In a robot's wrist, a hollow shaft ends in a bevel gear that overhangs its bearings. This piece holds those bearings in the cast wrist body. Shaft, bearings and holder are built up on a bench and slid in as one.

Levels are rearward from the bevel gears' crossing point, along the shaft:

- Three 6808 bearings (40 x 52 x 7): two side by side from 74, one that ends at 263 against a shaft shoulder. The shaft between them is 40 mm thick.
- Body: cored passage 62 mm wide; bored seat 60 H7 from 236 to 254; a face at 254 in an 84 mm recess, with six M4 threads 9 mm deep on a 70 mm circle.
- The next part's face is at 264.
- Tooth force up to 1.9 kN at level 35, 2,000 rpm.
- Grease all round.
- The lathe takes 300 mm. 300 a year.

The tooth force acts 46 mm ahead of the front bearings' middle. With the rear bearing 178 mm behind them, the front pair takes 1.9 × (178 + 46) / 178 = 2.4 kN, which is why the two bearings stand there.

The piece is a sleeve 189 mm long, turned from C45 hollow bar. Its ends are bored for a press fit on the outer rings. Between them the bore is 49 mm, which forms both shoulders and clears the shaft by 4.5 mm.

Only the 18 mm ahead of the flange fits the body's seat, at 59.98 mm. The rest of the sleeve is 58 mm, so that it passes the rough cored hole with 2 mm to spare, and an 8 mm taper leads it into the seat.

A flange of 83 x 9 mm lies in the recess and fixes the shaft lengthways. Its six M4 heads are sunk 4 mm, flush with the rear face, which stops 1 mm short of the next part.

CAD program (build123d, mm):

```python
"""Bearing cartridge."""

from collections import namedtuple
from math import cos, radians, sin
from build123d import *

FOREARM = 1280
PLAN = Plane.XY
PITCH = {3: 0.5, 4: 0.7, 5: 0.8, 6: 1, 8: 1.25, 10: 1.5, 12: 1.75, 16: 2, 20: 2.5}
TAP_DRILL = {3: 2.5, 4: 3.3, 5: 4.2, 6: 5, 8: 6.8, 10: 8.5, 12: 10.2, 16: 14, 20: 17.5}
CLEAR = {3: 3.4, 4: 4.5, 5: 5.5, 6: 6.6, 8: 9, 10: 11, 12: 13.5, 16: 17.5, 20: 22}  # ISO 273
HEAD = {3: (5.5, 2.5), 4: (7, 3), 5: (8.5, 4), 6: (10, 5), 8: (13, 6), 10: (16, 8), 12: (18, 10), 16: (24, 14)}  # ISO 4762
SLIP = 0.04
LEAD_IN = 0.5
DRILL_POINT = 0.3  # of the diameter, at 118 degrees
Holes = namedtuple("Holes", "plane level out points d depth kind sink", defaults=("drill", None))


def polar(radius, angles, centre=(0, 0)):
    return [(centre[0] + radius * cos(radians(a)), centre[1] + radius * sin(radians(a))) for a in angles]


def ring(diameter, count, start=0, centre=(0, 0)):
    return polar(diameter / 2, [start + 360 * k / count for k in range(count)], centre)


def clear(plane, level, out, points, size, depth, sunk=0):
    return Holes(plane, level, out, points, CLEAR[size], depth, "drill", (HEAD[size][0] + 2, sunk) if sunk else None)


Reducer = namedtuple("Reducer", "height rear spigot flange seat top nose carrier waist pilot sleeve ratio")
REDUCERS = {
    1: Reducer(130, 420, 420, 480, 5, 40, 420, 350, 320, 170, 170, 36),
    2: Reducer(130, 330, 330, 416, 5, 45, 392, 310, 290, 170, 60, 201),
    3: Reducer(110, 290, 300, 364, 60, 82, 300, 270, 240, 130, 60, 185),
    4: Reducer(84, 176, 186, 226, 30, 52, 192, 170, 150, 84, 76, 79),
    5: Reducer(67, 174, 184, 222, 27, 42, 186, 164, 140, 70, 44, 79),
    6: Reducer(57, 122, 154, 190, 20, 38, 158, 136, 94, 50, 28, 53),
}
PIVOT_BEARING = (40, 62, 22)
FOREARM_SEAT = 308
SHAFT_D = {4: 60, 5: 40, 6: 17}  # journals
FOREARM_LENGTH = 648
J4_SEAT = FOREARM_SEAT + FOREARM_LENGTH
WRIST_FACE = FOREARM - J4_SEAT - (REDUCERS[4].height - REDUCERS[4].seat)
Mitre = namedtuple("Mitre", "module teeth face back hub bore")
LARGE_MITRE = Mitre(2.5, 32, 14, 55, 50, 35)
LONG_MITRE = LARGE_MITRE._replace(back=73, hub=56, bore=SHAFT_D[5])  # a long hub: its key lies behind a further bearing, inside the hollow shaft's front end
SHIM = 1
CARTRIDGE, CARTRIDGE_SEAT, CARTRIDGE_FLANGE = (LONG_MITRE.back + SHIM, WRIST_FACE - 7), (60, 18), 9
CARTRIDGE_POINTS = ring(70, 6)
BEARINGS = {"6902": (15, 28, 7), "6003": (17, 35, 10), "6808": (40, 52, 7), "6910": (50, 72, 12), "6012": (60, 95, 18), "6213": (65, 120, 23), "7009": (45, 75, 16),
            "GE40": PIVOT_BEARING}
PRESS_SEAT = {name: outside - (0.012 if outside < 50 else 0.02) for name, (_, outside, _) in BEARINGS.items()}  # N7
CUT = Mode.SUBTRACT


def outline(corners, plane=PLAN):
    """A polygon; a third number rounds that corner."""
    corners = [c for k, c in enumerate(corners) if c[:2] != corners[k - 1][:2]]
    if sum(corners[k - 1][0] * c[1] - corners[k - 1][1] * c[0] for k, c in enumerate(corners)) < 0:
        corners.reverse()
    with BuildSketch(plane, mode=Mode.PRIVATE) as sketch:
        Polygon(*[c[:2] for c in corners], align=None)
        for u, v, *radius in corners:
            if radius and radius[0]:
                fillet(sketch.vertices().sort_by_distance((u, v, 0))[0], radius[0])
    return sketch.sketch


def turned(profile, plane=PLAN, centre=(0, 0), mode=Mode.ADD):
    """A profile of (radius, level) revolved about the plane's normal."""
    origin = plane.from_local_coords(centre)
    revolve(outline(profile, Plane(origin, plane.x_dir, -plane.y_dir)), Axis(origin, plane.z_dir), mode=mode)


def drilled_depth(holes):
    """How deep the drill's full diameter goes."""
    return holes.depth + {"blind tap": 2.5 * PITCH.get(holes.d, 0), "ream": 1}.get(holes.kind, 0)


def mouths(holes, below=0):
    return [holes.plane.location * Pos(u, v, holes.level - holes.out * below) * Rot(0 if holes.out > 0 else 180, 0, 0) for u, v in holes.points]


def drill(*patterns):
    for holes in patterns:
        r, deep = holes.d / 2, drilled_depth(holes)
        core = TAP_DRILL[holes.d] / 2 if holes.kind == "blind tap" else r - 0.1 if holes.kind == "ream" else r
        profile = [(0, 0), (holes.sink[0] / 2, 0), (holes.sink[0] / 2, -holes.sink[1]), (r, -holes.sink[1])] if holes.sink else [(0, 0), (r, 0)]
        profile += [(r, -holes.depth), (core, -holes.depth), (core, -deep), (0, -deep - (0 if holes.kind in ("drill", "tap") else 2 * core * DRILL_POINT))]
        tool = revolve(outline(profile, Plane.XZ), Axis.Z, mode=Mode.PRIVATE)
        with Locations(*mouths(holes)):
            add(tool, mode=CUT)


def lathe_piece(profile, *holes):
    with BuildPart() as piece:
        turned(profile)
        drill(*holes)
    return piece.part


def cartridge_profile():
    """z runs rearward from the bevel gears' crossing point."""
    (nose, tail), r, width, seat = CARTRIDGE, PRESS_SEAT["6808"] / 2, BEARINGS["6808"][2], (CARTRIDGE_SEAT[0] - SLIP / 2) / 2
    under, outside, free = tail - CARTRIDGE_FLANGE, CARTRIDGE_SEAT[0] / 2 - 1, 24.5
    start = under - CARTRIDGE_SEAT[1]
    return [(r, nose + LEAD_IN), (r + LEAD_IN, nose), (outside - 1, nose), (outside, nose + 1), (outside, start - 8), (seat, start), (seat, under), (41.5, under), (41.5, tail),
            (r + LEAD_IN, tail), (r, tail - LEAD_IN), (r, tail - width), (free, tail - width), (free, nose + 2 * width), (r, nose + 2 * width)]


CARTRIDGE_HOLES = clear(PLAN, CARTRIDGE[1], 1, CARTRIDGE_POINTS, 4, CARTRIDGE_FLANGE, 4)

result = lathe_piece(cartridge_profile(), CARTRIDGE_HOLES)
```
